Lead a pump's water from its propeller to a flap at the robot's end. 105 L/min should leave with about 2 N of thrust.

Datum: the shaft's axis; "out" runs from the pod's middle; mm.
- Propeller: 42 across, 108 to 121 out.
- Pod: two bosses, 6.6 across, with 2.9 mm screw holes, end 108 out, 46.5 to either side.
- Flap: 76 wide, with a roll of 4.2 radius at its top edge. Its pivots, 2.6 across and 2 long, lie 173.6 out and 18.5 up. Its back closes at 175.6 out. It must stop at 70° open, where two tails on its back, 33.7 to either side, need something to land on.
- Hood round the mouth: roof 20.3 up, with a notch for the flap's roll, 78.3 wide and open from 168.9 out; walls 43 to either side at axis height, leaning in 5.5°. Its sill lies 16.5 below the axis; a foam strip, 88 × 6 and 3.5 thick, is glued to the duct's face from 16.6 to 22.6 below the axis and shuts the gap to it.
- Hull: a rib 22.6 below the axis carries the mouth.

No gap toward the blades may exceed 8 mm. Pool water. 100,000 a year.

The duct starts round, 43.9 mm across and narrowing to 43.5 mm, so the blades' tips have 0.8 to 0.9 mm. It flattens to 42 × 22 mm and opens to a 68 × 22.6 mm mouth that fits under the flap's pivots. There 1.75 kg/s leaves at 1.22 m/s, which gives 2.1 N if the jet fills the mouth; that needs a test.

Two vanes in the throat leave gaps of about 6 mm, so a finger can't reach the blades through the mouth.

On the suction side a ring of 16 plastic prongs on the duct's round end keeps it out. A plain end would leave 13 mm to the pod's end wall, 5 mm over the limit, and once the filter basket is out, the hull's 74 × 63 mm windows lead there.

The prongs are 8 mm long and 2.4 mm wide. They leave gaps of 6.3 to 6.5 mm between them and 5.3 to 5.7 mm to the pod's end wall. Where these gaps meet, at the tips, a ball of up to 7.6 mm passes; with prongs 7 mm long it would be 8.3 mm. The pod's two lid-screw bosses, 101.5 out and 21.5 to either side, stand between prongs with 0.6 mm to spare.

A push of 20 N on two prongs, halfway along, gives 10 × 4 / 1.3 = 31 MPa at their roots, and ABS yields at about 40 MPa. At the tips it gives 10 × 8 / 1.3 = 62 MPa, and the prongs would yield: two of them bear only 2 × 40 × 1.3 / 8 = 13 N there. So the tips must be tried with a test finger before the mould is cut. The prongs fill about a sixth of the way in, so the thrust must be tested with them in place.

Round the mouth stands a seat that the flap shuts against. It has open cradles for the pivots and two notches where the tails land at 70°. A chamber behind the flap's roll reaches up to 0.2 mm under the hood's roof and keeps the mouth apart from the suction side.

Two arms, 3.5 mm thick, are screwed to the pod. One has a round seat and the other a slot, so the duct is located without being forced.

It is injection moulded in ABS with walls of 1.2 to 2.6 mm; two straight slides meet at the throat, and the one from the round end also forms the prongs.

The part in CadQuery (millimetres):

```python
"""Duct."""

import math
import cadquery as cq

DRAFT = 1.0
RIB_DRAFT = 0.6
PIN_DRAFT = 0.55
RIB_FILLET = 1
GAP = 0.3
SMALL_CLEAR, SMALL_BOSS = 3.3, 6.6
AXIS_Z = 113
HOOD_WALL = 2.2
MOUTH_TOP = 135.5
SILL_Z = 96.5
FLAP_HALF, FLAP_T, FLAP_ROLL, FLAP_OPEN = 38, 2.2, 4.2, 70
PIVOT_OUT = 173.6
PIVOT_Z = 131.5
PIVOT_D = 2.6
PIVOT_COLLAR = 0.25
PIVOT_PLAY = 0.25
TAIL_Y, TAIL_T, TAIL_STOP = 33.7, 3, [(-4.6, -2.75), (-8.6, -2.6)]  # a flap's tail and its stop face
SEAT_OUT, ROOF_Z = PIVOT_OUT + FLAP_ROLL - FLAP_T, MOUTH_TOP - HOOD_WALL
SEAT_HALF, SEAT_LEAN, SILL_STRIP = 42.3, 5.5, (88, 6, 3.5)  # the seat follows the hood's walls
SEAT_FOOT = SILL_Z - SILL_STRIP[1] - 0.1
CHAMBER_OUT, CHAMBER_IN = [(162.4, 38.4), (171, 40.4), (176.6, 40.4)], [(164.1, 36.3), (169, 38.5), (180, 38.5)]  # half plans
DUCT_SLOT = 0.6
DUCT_OUT, DUCT_BORE, DUCT_WALL, DUCT_NECK, DUCT_THROAT, DUCT_Y, DUCT_LUG = 107, 43.5, 2, 124, 142, 46.5, 3.5
THROAT, NOZZLE = (42, 22), (68, 22.6)
VANE_Z = 3.9
VANE_L = 6
PRONGS, PRONG_L, PRONG_W, PRONG_T = 16, 8, 2.4, 1.8  # guard on the suction end


def slope(angle):
    return math.tan(math.radians(angle))


def mirrored(half):
    """The whole plan of a half plan."""
    return [(x, -y) for x, y in half] + half[::-1]


def duct_form(t, past=0.0):
    """The duct's bore, t larger all round; its axis is x."""
    sections = [
        (DUCT_OUT - past, DUCT_BORE + 0.4, DUCT_BORE + 0.4, 21.9),
        (DUCT_NECK, DUCT_BORE, DUCT_BORE, 21.7),
        (DUCT_THROAT, *THROAT, 10.9),
        (SEAT_OUT + past, *NOZZLE, 11),
    ]
    outlines = [
        cq.Sketch().rect(width + 2 * t, high + 2 * t).vertices().fillet(radius + t).moved(cq.Location((0, 0, out)))
        for out, width, high, radius in sections
    ]
    return cq.Workplane("YZ").placeSketch(*outlines).loft(ruled=True)


def seat_blank():
    """The slice, thickest at the duct's axis, that the flap's seat is cut from."""
    return (
        cq.Workplane("XZ")
        .polyline([(SEAT_OUT - 2.6, 0), (SEAT_OUT - 2.1, -25), (SEAT_OUT, -25), (SEAT_OUT, 25), (SEAT_OUT - 2.1, 25)])
        .close()
        .extrude(50, both=True)
    )


pivot, foot, top, rim = PIVOT_Z - AXIS_Z, SEAT_FOOT - AXIS_Z, NOZZLE[1] / 2 + DUCT_WALL, ROOF_Z - 0.2 - AXIS_Z
cheek = FLAP_HALF + PIVOT_COLLAR + PIVOT_PLAY

# A chamber round the flap's roll reaches the hood's roof and parts the mouth from the suction room
duct = cq.Workplane("XY").polyline(mirrored(CHAMBER_OUT)).close().extrude(rim, taper=PIN_DRAFT)
room = (
    cq.Workplane(cq.Plane((0, 0, rim), (1, 0, 0), (0, 0, -1)))
    .polyline(mirrored(CHAMBER_IN))
    .close()
    .extrude(rim - DUCT_WALL, taper=PIN_DRAFT)
)
opening = cq.Workplane("XY").box(3, 2 * cheek, top + 1, centered=False).translate((SEAT_OUT - 1, -cheek, -1))
duct = duct.cut(room).cut(opening).union(duct_form(DUCT_WALL))

# Arms that are screwed to the pod
arms = (
    cq.Workplane("XY", origin=(DUCT_OUT + DUCT_LUG / 2, 0, 0))
    .rect(DUCT_LUG, 2 * DUCT_Y + 11)
    .extrude(5.5, taper=DRAFT)
)
duct = duct.union(arms).union(arms.mirror("XY"))

# Seat of the flap; its edges centre the mouth between the hood's walls
edge = [(SEAT_HALF - z * slope(SEAT_LEAN), z) for z in (foot, rim)] + [(cheek + 0.5, rim), (cheek + 0.1, top)]
seat = (
    cq.Workplane("YZ", origin=(SEAT_OUT, 0, 0))
    .polyline(edge + [(-y, z) for y, z in edge[::-1]])
    .close()
    .extrude(-3)
    .intersect(seat_blank())
)
duct = duct.union(seat)

# The flap's tails land in two notches in the back of the seat
flap = cq.Location((PIVOT_OUT, pivot, 0), (0, 0, 1), FLAP_OPEN)
root, tip = [cq.Vector(*(flap * cq.Location((x, z, 0))).toTuple()[0]) for x, z in TAIL_STOP]
notch = [
    root + (root - tip) * 0.2,
    tip + (tip - root) * 0.05,
    cq.Vector(tip.x - 1, tip.y - 0.2, 0),
    cq.Vector(tip.x - 1, top + 1, 0),
]
for side in (-1, 1):
    duct = duct.cut(
        cq.Workplane("XZ", origin=(0, side * TAIL_Y, 0))
        .polyline(notch)
        .close()
        .extrude(TAIL_T / 2 + PIVOT_PLAY + 0.1, both=True)
    )

# Cradles of the flap's pivots; the rim meets the roof before a pivot can
duct = duct.cut(
    cq.Workplane("XZ")
    .center(PIVOT_OUT, pivot + 2)
    .slot2D(4 + PIVOT_D + GAP, PIVOT_D + GAP, 90)
    .extrude(SEAT_HALF, both=True)
)


# Round roots where the tube meets the seat and the chamber, and round corners in the chamber
def seams(e):
    p = e.positionAt(0.5)
    at_chamber = abs(p.x - CHAMBER_OUT[0][0]) <= 0.3
    at_seat = abs(p.x - (SEAT_OUT - 2.4)) <= 0.3 and foot <= p.z <= -1
    return e.geomType() == "BSPLINE" and (at_chamber or at_seat)


def inside(e):
    p = e.positionAt(0.5)
    return (
        CHAMBER_IN[0][0] <= p.x <= CHAMBER_OUT[1][0] + 0.5
        and 1 <= p.z <= rim - 1
        and -cheek <= p.y <= cheek
        and (p.x < CHAMBER_IN[0][0] + 1 or abs(p.y) > THROAT[0] / 2 + 10)
    )


duct = duct.edges().filter(seams).fillet(RIB_FILLET)
duct = duct.edges().filter(inside).fillet(RIB_FILLET)
duct = duct.cut(duct_form(0, 0.01))

# Two guard vanes, which bear a finger's push
vanes = (
    cq.Workplane("YZ", origin=(DUCT_THROAT, 0, 0))
    .pushPoints([(0, -VANE_Z), (0, VANE_Z)])
    .rect(NOZZLE[0], 1.8)
    .extrude(VANE_L, taper=RIB_DRAFT)
    .intersect(duct_form(DUCT_WALL / 2))
)
duct = duct.union(vanes)

# Prongs guard the gap to the pod; they lie within the tube's wall, clear of the propeller, and the pod's lid-screw bosses stand between them
prongs = (
    cq.Workplane("ZY", origin=(DUCT_OUT + 1, 0, 0))
    .polarArray((DUCT_BORE + 0.4 + DUCT_WALL) / 2, 0, 360, PRONGS)
    .rect(PRONG_T, PRONG_W)
    .extrude(PRONG_L + 1, taper=RIB_DRAFT)
)
duct = duct.union(prongs)

# One boss of the pod locates the duct in a round seat; the other clocks it in a slot
lead = 0.3
for d, depth, taper in [
    (SMALL_BOSS + 0.2 + 2 * lead, lead, 45),
    (SMALL_BOSS + 0.2, 1, 0),
    (SMALL_CLEAR, DUCT_LUG + 1, 0),
]:
    duct = duct.cut(cq.Workplane("YZ", origin=(DUCT_OUT, -DUCT_Y, 0)).circle(d / 2).extrude(depth, taper=taper))
    duct = duct.cut(cq.Workplane("YZ", origin=(DUCT_OUT, DUCT_Y, 0)).slot2D(d + DUCT_SLOT, d).extrude(depth, taper=taper))

result = duct
```
